- A monitor stands on this piece at the front of an outdoor research machine. Two sloping struts hold it from below.
- Datum: middle of the monitor's lower front edge; x to the right, y to the rear.
- Monitor: 6 kg, base 250 mm deep; 260 mm wide as far as y = 60, then narrowing to 230 at y = 170 and 170 at the rear. Centre of mass taken at y = 125. Four M6 threads, 12 mm deep, open downward at x = ±40 and y = 70 and 160.
- Struts: aluminium box section, cut level at the top. The left one covers x = -104 to -62, the right one x = 97 to 117; both cover y = 15 to 55.
- Nothing may stand out beyond the monitor's front edge, where people lean in to type.
- The machine jolts as it walks, and it is used in rain.
- One is needed each year.

The monitor's weight lies behind the struts, so the plate works as a short cantilever. From the struts' rear edge the lever is 70 mm: 59 N x 70 mm = 4.1 N m. If only the 62 mm of width over the struts carries it, 6 mm of plate sees about 11 MPa, which leaves ample room for jolts.

I cut it by laser from 6061-T6, which welds to the struts. It measures 240 x 190 mm and starts 5 mm behind the monitor's front edge, so nothing stands out toward the people. Farther back, where the monitor narrows, it shows by up to 10 mm on each side. Corners of 15 mm radius keep it kind to hands and still leave a land for the weld round the right strut, which ends 3 mm from the side edge and about 2 mm from the rounded front corner.

Four 6.6 mm holes match the monitor's threads and lie clear of both struts, so the screws can be reached from below.

CAD program (CadQuery, mm):

```python
"""Stand plate. x and y start from the middle of the monitor's lower front edge; z = 0 is the plate's underside, 6 mm below that edge."""

import cadquery as cq

BOTH = (-1, 1)
CLEARANCE = {3: 3.4, 4: 4.5, 5: 5.5, 6: 6.6, 8: 9, 10: 11, 12: 13.5}


def grid(dx, dy, x=0, y=0):
    return [(x + i * dx, y + j * dy) for i in BOTH for j in BOTH]


MONITOR_SCREWS = grid(40, 45, 0, 115)
STAND_T = 6

plate = (
    cq.Workplane("XY")
    .center(0, 100)
    .rect(240, 190)
    .extrude(STAND_T)
    .edges("|Z")
    .fillet(15)
)

result = (
    plate.faces(">Z")
    .workplane(origin=(0, 0, 0))
    .pushPoints(MONITOR_SCREWS)
    .hole(CLEARANCE[6])
)
```
